- Job: left end panel of a vanity cabinet 390 mm high and 521 mm deep. It carries the top and two drawer slides.
- Datum: lower front corner of its inner face; y runs back, z up.
- 8 x 30 mm dowels join it to the bottom (y 48, 248, 448; z 9), the front rail (y 14, 46; z 381) and the wall rail (y 512; z 344, 376).
- A 6 mm back sheet enters it, front face at y 497. The sheet reaches 7.5 mm past the inner face.
- Slide screws, 4 x 16 mm: y 37, 229, 421 at z 96.25 and 291.25.
- Each slide carries 75 N, acting up to 262 mm ahead of its front screw, and 133 N from a climbing child, 508 mm ahead.
- An adult on the top: up to 1,350 N down.
- Damp room; outer face visible, front edge banded.
- 2,000 a year.

An open drawer is the harder load. With 75 N acting 262 mm ahead of the front screw and 384 mm between the end screws, the front screw takes 75 x 646 / 384 = 126 N across its shank. A climbing child adds 133 x 892 / 384 = 309 N. The sitting adult adds only 0.14 MPa over the panel's section.

I choose 18 mm veneered plywood, lacquered. It has room for everything on the inner face while the outer face stays unbroken: dowel bores 12 mm deep leave 6 mm, and 2.8 mm slide pilots 14 mm deep leave 4 mm.

The back's groove is 8 mm deep, less than half the board, and 6.3 mm wide so that the sheet slides in. It runs out at top and bottom, which makes it a single straight pass. Behind it an 18 mm strip remains for the wall rail's dowels. All the drilling and grooving is done from one face in one setting on the router.

CAD program (FreeCAD, mm):

```python
"""Left side. The inner face is at x = 0 and the lower edge at z = 0; y = 0 lies 248 mm behind the front edge, so add 248 to get the brief's y."""

import FreeCAD as App
import Part
from FreeCAD import Vector

HEIGHT = 864
APRON_H = 102
DEPTH = 546
WALL_Y = DEPTH / 2
BASE_H = 372
FACE_BORE = 12
CABINET_H = HEIGHT - APRON_H - BASE_H
GAP = 2.5
FRONT_T, BUMPER = 16, 4
FRONT_Y = -WALL_Y + 4 + FRONT_T  # back face of doors and drawer fronts
DOOR_H = CABINET_H - GAP
FRONT_H = (DOOR_H - GAP) / 2
DRAWER_Z = (FRONT_H / 2, DOOR_H - FRONT_H / 2)
SLIDE_SET = 5
CABINET_HOLES = (37, 229, 421)
PILOT = 2.8
SLIDE_Y = FRONT_Y + SLIDE_SET
BOARD = 18
THIN = 6
PLAY = 0.3
GROOVE = 8
BAND = 1
CASE_Y = FRONT_Y + BUMPER + BAND
CASE_D = WALL_Y - CASE_Y
BACK_Y = WALL_Y - BOARD - THIN
GROOVE_Y = BACK_Y + (THIN - PLAY) / 2
RAIL_W = 60
DOWEL = 8
BOTTOM_DOWELS = (-200, 0, 200)
RAIL_DOWELS = (-16, 16)
FRONT_RAIL_Y, WALL_RAIL_Z = CASE_Y + RAIL_W / 2, CABINET_H - RAIL_W / 2
SIDE_DOWELS = ([(y, BOARD / 2) for y in BOTTOM_DOWELS] + [(FRONT_RAIL_Y + y, CABINET_H - BOARD / 2) for y in RAIL_DOWELS]
               + [(WALL_Y - BOARD / 2, WALL_RAIL_Z + z) for z in RAIL_DOWELS])
SLIDE_PILOTS = [(SLIDE_Y + y, z) for z in DRAWER_Z for y in CABINET_HOLES]

groove = Part.makeBox(GROOVE, THIN + PLAY, CABINET_H, Vector(-GROOVE, GROOVE_Y - (THIN + PLAY) / 2, 0))

holes = [Part.makeCylinder(DOWEL / 2, FACE_BORE, Vector(0, y, z), Vector(-1, 0, 0)) for y, z in SIDE_DOWELS]
holes += [Part.makeCylinder(PILOT / 2, BOARD - 4, Vector(0, y, z), Vector(-1, 0, 0)) for y, z in SLIDE_PILOTS]

side = Part.makeBox(BOARD, CASE_D, CABINET_H, Vector(-BOARD, CASE_Y, 0))
side = side.cut(groove).cut(Part.makeCompound(holes))

result = side
Part.show(result)
```
